Hose water must stay out of an electronics room in an exoskeleton's thigh, whose flat lid is screwed down to leave a 1 mm gap. This gasket fills that gap. With x to the rear and z up from the hip axis, the lid's corners are at (−16, −126), (−16, −162), (−23.5, −224.5), (17, −224.5) and (17, −126), and its M3 screws at (3, −131) and (−17.5, −212). Inside the seal there must be free passage for two 24 mm ports at (1, −170) and (1, −206), and for a lead grommet at (4, −147) whose flange is 16 mm across. The gasket stays on the lid when it is opened. Two go into each product, 40 a year.

A soft closed-cell foam seals with the light pressure of two M3 screws. At 1.5 mm thick it is squeezed by a third in the 1 mm gap. It is cut from flat sheet and glued to the lid.

Neither the lid nor the link has a foot to hold that gap, so with plain 3.4 mm screw holes the screws could crush the foam. The two holes are therefore 5 mm wide, and each takes a metal spacer 5 mm across and 1 mm thick, with a 3.2 mm bore, on which the lid comes to rest. The spacers, four to a product, are glued to the lid like the gasket, so that they stay there when it is opened. That still leaves 2 mm of foam on either side of the lower screw.

The outer edge follows the lid. Inside, one opening of 28 x 84.5 mm takes both ports and the grommet. Separate holes would leave webs between them that seal nothing, since all three lead to the same room.

The screws and their spacers sit in the rim, outside the opening, so a leak along a thread doesn't reach the room. The price of the large opening is a rim of only 2 mm at the bottom and the rear, and beside the lower screw's spacer the foam is just as narrow. Those are the places to watch when the gasket is glued on and when the hatch is tested with water.

The model, in CadQuery, shows the foam without its spacers:

```python
"""Hatch gasket, lying flat: x is to the rear, y is the brief's z, up from the hip axis, and z = 0 is the middle of the foam."""

import cadquery as cq

FOAM_T = 1.5
HATCH = (-13, 15, -222.5, -138, 3)
HATCH_SCREWS = [(3, -131), (-17.5, -212)]
HATCH_OUTLINE = [(-16, -126, 5), (-16, -162, 60), (-23.5, -224.5, 3), (17, -224.5, 3), (17, -126, 5)]
SPACER_D = 5  # a metal spacer 1 thick round each screw sets the foam's squeeze


def rectangle(x0, x1, y0, y1, radius):
    """A block with rounded corners, through the whole foam."""
    return (
        cq.Workplane("XY")
        .center((x0 + x1) / 2, (y0 + y1) / 2)
        .rect(x1 - x0, y1 - y0)
        .extrude(FOAM_T, both=True)
        .edges("|Z")
        .fillet(radius)
    )


gasket = (
    cq.Workplane("XY")
    .polyline([(x, y) for x, y, _ in HATCH_OUTLINE])
    .close()
    .extrude(FOAM_T / 2, both=True)
)
for x, y, radius in HATCH_OUTLINE:
    gasket = gasket.edges(cq.selectors.NearestToPointSelector((x, y, 0))).fillet(radius)

screws = cq.Workplane("XY").pushPoints(HATCH_SCREWS).circle(SPACER_D / 2).extrude(FOAM_T, both=True)

result = gasket.cut(rectangle(*HATCH)).cut(screws)
```
